- A grip for lifting the nose of a 76 kg crawler out of the water's edge; the tail stays on the ground, so the hand lifts 375 N.
- Fixed permanently to the upright front face of a 25 mm square stainless tube, the datum. It stands out horizontally.
- Opening for a gloved hand: 75 mm wide to a depth of 50 mm.
- It also supports a small flat plate with an echo sounder, about 0.2 kg. The plate lies level on top and covers the range from 58.5 to 110.5 mm ahead of the tube.
- Wet hands, fresh water, knocks against walls.
- 40 a year.

A single bent rod does this: it has no edges for the hand and needs only two welds. Stainless 316 matches the tube.

The legs are 94 mm apart between centres and the crossbar lies 70 mm out, which leaves 84 x 65 mm inside. The corners are bent to 35 mm on the centreline. At 50 mm depth the opening is still 76 mm wide, so the glove fits. At 70 mm the bar also lies under the sounder's plate, 11.5 mm inside its rear edge.

Lifting bends both legs where they meet the tube: 187.5 N x 70 mm = 13.1 N m each. A 10 mm rod has a section modulus of 98 mm³, so it sees 134 MPa against a yield of about 200. An 8 mm rod would reach 261 MPa and bend.

The part in build123d (millimetres):

```python
"""Handle. Its legs start on the tube's front face at z = 0; z points ahead, x up and y along the tube."""

from build123d import *

HANDLE_D = 10
HANDLE_WIDE = 94
HANDLE_REACH = 70
HANDLE_R = 35


def annulus(d, bore, plane=Plane.XY):
    with BuildSketch(plane) as sketch:
        Circle(d / 2)
        if bore:
            Circle(bore / 2, mode=Mode.SUBTRACT)
    return sketch.sketch


d = HANDLE_D
wide = HANDLE_WIDE
high = HANDLE_REACH
r = HANDLE_R

with BuildPart() as part:
    with BuildLine(Plane.YZ) as path:
        FilletPolyline((-wide / 2, 0), (-wide / 2, high), (wide / 2, high), (wide / 2, 0), radius=r)
    sweep(annulus(d, 0, Plane((0, -wide / 2, 0))), path.line)

result = part.part
```
